Two soft air-driven modules hang one below the other, and this part joins them. It also lets in the air lines of the outer module.

- Each module's end is soft silicone, 25 mm across, and stands 3 mm out of a 37 mm ring. A flat on it, 11 mm from the axis, marks its angle.
- Seen from the outer module, its own flat is at 0 degrees and the inner module's at 120, counter-clockwise. Both must be held there.
- Four 2 mm silicone tubes arrive from the side at 25 degrees. They go on to the outer module's end face, one on the axis and three at 8 mm radius. A pull from outside must not reach their seals there.
- The part carries a 270 g mock organ and 0.3 N m of bending.
- It touches organs, and may be at most 42 mm across.

Ten a year.

The joint rests against organs and must bond to silicone at both ends, so it is one soft silicone casting, 36 mm across and 23 long. The mould opens along the axis, and one side core forms the tube holes.

Each end has a socket 3 mm deep with a flat, so a module goes in at one angle only. Chamfers of 0.5 mm help it enter.

Behind the inner module's socket, a 3 mm web closes that end. Beyond it is a pocket 21 mm across and 14 long. The tubes lie slack there before they reach the outer module, so movement outside does not load their seals.

They enter through four holes in a row at 3.2 mm pitch, just beyond the web. The wall there is at least 7.5 mm thick, which gives each tube about 47 mm² of bond to take a pull. The pocket is narrower than the socket, so a ledge remains for the outer module to seat on.

The model, in build123d:

```python
"""Junction."""

from build123d import *

body_d = 25
chambers = 3
tube_d = 2
layer_h = 10  # of a module's silicone end, from the far side of its ring
key_flat = 11
tip_turn = -360 / chambers  # the chambers of both modules are in line
junction_ring_h = 7
junction_d, junction_h = 36, 23
junction_socket = layer_h - junction_ring_h
junction_web, pocket_d = 3, 21
inlet_z, inlet_pitch, inlet_heading = 9, 3.2, 25  # the tip module's four tubes are bonded in here, and lie slack inside
lead_in = 0.5


def keyed_section():
    with BuildSketch() as section:
        Circle(body_d / 2)
        split(bisect_by=Plane.YZ.offset(key_flat), keep=Keep.BOTTOM)
    return section.sketch


def junction_blank():
    """A keyed socket at each end: the base (inner) module's at z = 0, the tip (outer) module's above the pocket.

    z runs toward the outer module, so down as the part hangs. X points along the tube holes, 25 degrees counter-clockwise from the outer module's flat, seen from that module.
    """
    keyed = keyed_section()
    with BuildPart() as blank:
        with BuildSketch():
            Circle(junction_d / 2)
        extrude(amount=junction_h)
        for z, turn in ((0, -tip_turn), (junction_h - junction_socket, 0)):
            with BuildSketch(Plane.XY.offset(z)):
                add(keyed, rotation=turn - inlet_heading)
            extrude(amount=junction_socket, mode=Mode.SUBTRACT)
        ends = blank.faces().sort_by(Axis.Z)
        chamfer([edge for face in (ends[0], ends[-1]) for edge in face.inner_wires()[0].edges()], lead_in)
        with Locations((0, 0, junction_h)):
            Hole(pocket_d / 2, junction_h - junction_socket - junction_web)
    return blank.part


blank = junction_blank()
with BuildPart() as junction:
    add(blank)
    with BuildSketch(Plane.YZ):
        with Locations((0, inlet_z)), GridLocations(inlet_pitch, 0, chambers + 1, 1):
            Circle(tube_d / 2)
    extrude(amount=junction_d, mode=Mode.SUBTRACT)

result = junction.part
```
